The track is tensioned by moving its idler wheel along the frame. You are designing the sliding member that carries the idler's axle, 600 a year.

Take the axle's axis as zero and measure toward the frame.
- It slides in a 60 × 60 × 4.5 mm box beam whose mouth is at 162 mm.
- The axle is 31.9 mm in diameter, crosses the slide at mid-height and is welded in.
- The idler's middle is 65 mm to one side of the slide.
- A lug is welded on top between 56 and 76 mm. The tension screw pushes on it, 52 mm above the axle's height.
- A clamp screw in the beam bears on the slide's side at 212 mm.
- The slide must go in a further 50 mm to free the track.

Full track pull is 4.36 kN in each run of the track. The upper run leaves the idler level, and the lower one slopes down toward the frame at 44°. So the idler is pulled 7.5 kN toward the frame and 3.0 kN down. Mud gets everywhere.

A tube inside a tube gives a guide without machining. S235 box tube of 50 × 50 × 5 mm fits the beam's 51 mm opening with 0.5 mm a side. That still slides when dirty, and the clamp screw takes up the play.

Ordinary welded tube does not promise that gap. Its seam stands up inside the beam, and the tolerances on side and wall can use up the whole 1 mm. So the beam's tube must be bought with its inner seam removed, and a 50.8 mm square gauge with rounded corners must pass 200 mm into its mouth. Slide tube over 50.5 mm is sent back.

The idler hangs beside the slide, and the screw pushes above it. So 7.5 kN gives 488 N m sideways and 390 N m upright at the beam's mouth. The 3.0 kN down, 162 mm out from the mouth, adds 486 N m upright, which makes 876 N m. Together they make about 111 MPa at the tube's corner, which S235 takes. The downward pull also twists the slide with 195 N m, but that adds only 10 MPa of shear.

At 340 mm long the slide has 148 mm inside the beam, nearly three times its height, to hold those moments. The clamp screw also stays on solid tube through the whole travel.

The 32 mm axle hole goes through both side walls, so the axle is held in both of them before welding. It is 30 mm from the end, which leaves 14 mm of wall behind it. The piece is sawn and drilled in a jig.

The model, in FreeCAD:

```python
"""Idler slide. z runs from its outer end toward the frame, with the axle's axis at z = 30; x lies across the machine, and up is -y."""

import FreeCAD as App
import Part
from FreeCAD import Vector

RIGHT = Vector(1, 0, 0)
IDLER = (-52, 206)
SLIDE_Y = IDLER[0] - 30

w, h, wall, length = 50, 50, 5, 340  # a sawn length, along z from 0
d, depth = 32, 50
spot = Vector(-25, 0, IDLER[0] - SLIDE_Y)


def rounded_bar(w, h, radius):
    box = Part.makeBox(w, h, length, Vector(-w / 2, -h / 2, 0))
    corners = [e for e in box.Edges if abs(e.Length - length) < 1e-6]
    return box.makeFillet(radius, corners)


outside = rounded_bar(w, h, 1.5 * wall)
inside = rounded_bar(w - 2 * wall, h - 2 * wall, 0.5 * wall)
piece = outside.cut(inside)
piece = piece.cut(Part.makeCylinder(d / 2, depth, spot, RIGHT))

result = piece
Part.show(result)
```
